The right side plate of a drone's flight camera holds the camera, guards its lens in a crash and props up the roof. Datum: body centre, x right, y forward, z up from the floor plate's top; millimetres.

- Tilt axis along x at y 62.6, z 13.8; range 10 to 45 degrees up, locked by the camera's own screws.
- Camera side at x = 10, with two M2 screws 8 either side of the axis; lens front 16 from the axis.
- A silicone liner fills the gap from x = 10 to 11.2. Its boss, 11.9 x 6.4 with round ends, needs a window that starts round the axis and points 27.5 degrees up and forward.
- Roof underside at z = 31; M3 screw from above at (14, 63.8), reaching 4 deep.
- M3 screw from below at (14, 77), reaching 6 deep.
- Floor slot 2.5 wide, straight for 4.6, centred on (12.3, 44.8), through the 2.5 thick floor plate.
- 1,000 a year, outdoors.

The lens guard takes the first hit, so the plate is 7075-T6, milled in one piece and anodised against weather.

Thickness follows the job. In front and round the top screw it is 5.6 mm, from x = 11.2 to 16.8. That centres the M3 threads with 1.3 mm of wall on each side. Behind, it thins to a 2.2 mm web, since that part only holds the camera. The threads are 4.8 mm deep above and 7 mm below, a little more than the screws reach.

The guard's front edge stays ahead of the lens's crest, by about 2.6 mm at 10 degrees and 1.4 mm at 45. Two arc slots, 2.2 mm wide at 8 mm radius, let the camera's screws travel 35 degrees; their ends are the stops, and the screw heads clamp on the web. The web carries the liner's window and further openings. A tab at its rear foot drops into the floor slot and stops the plate turning about its lower screw.

The model, in build123d:

```python
"""Right cheek. Camera side plate: a thick guard in front, a thin web behind with a tab into the bottom plate, which is the floor.

Here z = 0 is at the drone's feet, 6 below the floor plate's top; x and y are the body's."""

import math
from build123d import *

FOOT_H = 6
FLOOR_T = 2.5  # bottom and middle plate
ARM_T = 5.5
STANDOFF_L = 23
Z_BOTTOM = FOOT_H - FLOOR_T
Z_ARM = FOOT_H
Z_MIDDLE = Z_ARM + ARM_T
Z_DECK = Z_MIDDLE + FLOOR_T
Z_TOP = Z_DECK + STANDOFF_L
M3 = 3
M2_HOLE = 2.2
THREAD_MOUTH = 3.3  # countersink of the M3 threads
CHEEK_X = 14
BROW_BOLT = (CHEEK_X, 63.8)
NOSE_BOLT = (CHEEK_X, 77)
TAB_Y = 44.8
TAB_L = 4.6
PIVOT = (62.6, 19.8)
TILT_LOW = 10
TILT_HIGH = 45
TILT_MID = (TILT_LOW + TILT_HIGH) / 2
CAMERA_SCREWS = 16
CHEEK_IN, WEB_T, GUARD_T = 11.2, 2.2, 5.6
CHEEK_CHAMFER = 1
GUARD_FRONT = [(67.8, Z_TOP, 0), (79, 29.3, 3), (83.3, 15.5, 3), (80.5, Z_ARM, 0)]
CHEEK_REAR = [(52, Z_ARM, 0), (58.2, 14, 1.6), (55.3, 16.2, 1.6), (TAB_Y + TAB_L / 2, 5.5, 1.6), (TAB_Y + TAB_L / 2, Z_BOTTOM + 0.2, 0.4),
              (TAB_Y - TAB_L / 2, Z_BOTTOM + 0.2, 0.4), (TAB_Y - TAB_L / 2, 8, 2), (54.2, 32, 2), (52.5, Z_TOP, 0)]
WEB_EDGE = [(49, Z_TOP + 3.5, 0), (60.5, 30, 2), (66.5, 30, 2), (77.5, 22.5, 1.7), (73.8, 18.5, 2), (73.8, 0, 0)]
GUARD_SLOT, GUARD_GROOVE = ((67.8, 32.4), (75.5, 26.8)), ((73, 21.8), (86, 14.4))
GROOVE_W, GROOVE_DEPTH = 2.2, 1.2
WEB_SLOTS = [((51.4, 18.2), (51.8, 19), 4.6), ((45.9, 9.8), (47.5, 12.8), 2.8), ((59.8, 15.3), (61, 14), M2_HOLE)]
BROW_THREAD, NOSE_THREAD = 4.8, 7
TAP_DRILL, TAP_RUN_OUT = 2.5, 0.9  # M3
BOSS_L = 5.5
BOSS_W = 6.4


def outline(corners):
    """The face inside straight edges that meet in rounded corners."""
    turns = []
    for before, (x, y, r), after in zip(corners[-1:] + corners[:-1], corners, corners[1:] + corners[:1]):
        at = Vector(x, y)
        a, b = (Vector(*before[:2]) - at).normalized(), (Vector(*after[:2]) - at).normalized()
        half = math.acos(max(-1, min(1, a.dot(b)))) / 2
        run = r / math.tan(half)
        turns.append((at + a * run, at + (a + b).normalized() * (r / math.sin(half) - r), at + b * run) if r else (at, at, at))
    with BuildSketch() as sketch:
        with BuildLine():
            for (start, middle, end), following in zip(turns, turns[1:] + turns[:1]):
                if start != end:
                    ThreePointArc(start, middle, end)
                Line(end, following[0])
        make_face()
    return sketch.face()


def slot(start, end, width):
    """A round-ended slot between two centres."""
    run = Vector(*end) - Vector(*start)
    with BuildSketch() as sketch:
        with Locations(Vector(*start) + run / 2):
            SlotCenterToCenter(run.length, width, rotation=math.degrees(math.atan2(run.Y, run.X)))
    return sketch.face()


def tilt_slots(middle):
    """The two arcs that the camera's screws run in, about the origin."""
    sweep = TILT_HIGH - TILT_LOW
    with BuildSketch() as sketch:
        for side in (90, -90):
            with BuildLine(mode=Mode.PRIVATE) as path:
                CenterArc((0, 0), CAMERA_SCREWS / 2, middle + side - sweep / 2, sweep)
            SlotArc(path.edge(), M2_HOLE)
    return sketch.sketch


def boss_outline(angle):
    return slot((0, 0), (BOSS_L * math.cos(math.radians(angle)), BOSS_L * math.sin(math.radians(angle))), BOSS_W)


def tapped_hole(depth):
    """A blind M3 thread with a countersunk mouth, from z = 0 downward."""
    with BuildPart() as hole:
        with BuildSketch(Plane.XZ):
            Polygon((0, 0), (THREAD_MOUTH / 2, 0), (M3 / 2, (M3 - THREAD_MOUTH) / 2), (M3 / 2, -depth), (TAP_DRILL / 2, -depth),
                    (TAP_DRILL / 2, -depth - TAP_RUN_OUT), (0, -depth - TAP_RUN_OUT), align=None)
        revolve(axis=Axis.Z)
    return hole.part


def guard_edge():
    """The cheek's front edge, run on past its top and its foot."""
    (a, b), (c, d) = GUARD_FRONT[:2], GUARD_FRONT[-2:]
    beyond = lambda near, end: (1.5 * end[0] - 0.5 * near[0], 1.5 * end[1] - 0.5 * near[1], 0)
    return [beyond(b, a), b, c, beyond(c, d)]


def web_pocket():
    return WEB_EDGE + [(35, WEB_EDGE[-1][1], 0), (35, WEB_EDGE[0][1], 0)]


def cheek_windows():
    """Everything that is cut through the web, in (y, z)."""
    with BuildSketch() as windows:
        with Locations(PIVOT):
            add(tilt_slots(TILT_MID))
            add(boss_outline(TILT_MID))
        for start, end, width in WEB_SLOTS:
            add(slot(start, end, width))
    return windows.sketch


def from_below(point, z):
    return Location((*point, z), (180, 0, 0))


inner, outer = Plane.YZ.offset(CHEEK_IN), Plane.YZ.offset(CHEEK_IN + GUARD_T)
edge = guard_edge()
with BuildPart() as cheek:
    with BuildSketch(inner):
        add(outline(edge + [(30, edge[-1][1], 0), (30, edge[0][1], 0)]))
    extrude(amount=GUARD_T)
    sides = cheek.faces().sort_by(Axis.X)
    chamfer(sides[0].edges() + sides[-1].edges(), CHEEK_CHAMFER)
    with BuildSketch(inner):
        add(outline([(GUARD_FRONT[0][0] + 25, Z_TOP, 0), (GUARD_FRONT[0][0] + 25, Z_ARM, 0)] + CHEEK_REAR))
    extrude(amount=GUARD_T, mode=Mode.INTERSECT)
    with BuildSketch(outer):
        add(outline(web_pocket()))
    extrude(amount=WEB_T - GUARD_T, mode=Mode.SUBTRACT)
    with BuildSketch(outer):
        add(slot(*GUARD_GROOVE, GROOVE_W))
    extrude(amount=-GROOVE_DEPTH, mode=Mode.SUBTRACT)
    with BuildSketch(outer):
        add(slot(*GUARD_SLOT, GROOVE_W))
    extrude(amount=-GUARD_T, mode=Mode.SUBTRACT)
    with BuildSketch(inner):
        add(cheek_windows())
    extrude(amount=WEB_T, mode=Mode.SUBTRACT)
    with Locations((*BROW_BOLT, Z_TOP)):
        add(tapped_hole(BROW_THREAD), mode=Mode.SUBTRACT)
    with Locations(from_below(NOSE_BOLT, Z_ARM)):
        add(tapped_hole(NOSE_THREAD), mode=Mode.SUBTRACT)

result = cheek.part
```
